Operators raise a 692 mm wide hinged hood by its lower edge many times a shift, with either hand and from either side. The grip goes on the outside of the hood's front, a 1.9 mm steel strip 32 mm high. The strip has three 4.5 mm holes, 11 mm above its lower edge, at the middle and 190 mm to each side. Allow for a 200 N pull, up or outward, at the very end of the grip. Annual need: 1,200.

A long bar lets either hand find it anywhere along the hood, so I make it 525 mm long from round-edged 6061 bar, 19.05 × 12.7 mm. It is sawn, chamfered and tapped, needs no tool, and doesn't rust where hands wear it.

The 12.7 mm edge lies on the strip. Centred on the holes, it stays 4.65 mm above the hood's lower edge. The 19.05 mm width stands out as the grip, and the long edges are rounded to 2 mm for the fingers. The edges round the two sawn ends have a 1 mm chamfer, because left sharp they can cut a hand that pulls there.

Three M4 threads, 13 mm deep, meet the strip's holes, with the screws driven from inside so that the front stays smooth. The ends overhang the outer screws by 72.5 mm. An upward 200 N there gives 14.5 N m on a modulus of 19.05 × 12.7² / 6 = 512 mm³, or 28 MPa.

The part in CadQuery (millimetres):

```python
"""Hood pull."""

import cadquery as cq

HEAVY = 19.05
FLAT_T = 12.7
PULL_LENGTH = 525
PULL_SCREWS = (-190, 0, 190)

pull = (
    cq.Workplane("XZ")
    .rect(PULL_LENGTH, FLAT_T)
    .extrude(HEAVY)
    .edges("|X")
    .fillet(2)
    .faces("<X or >X")  # hands pull at the sawn ends too
    .edges()
    .chamfer(1)
    .faces(">Y")
    .workplane(origin=(0, 0, 0))
    .pushPoints([(x, 0) for x in PULL_SCREWS])
    .hole(4, 13)
)

result = pull
```
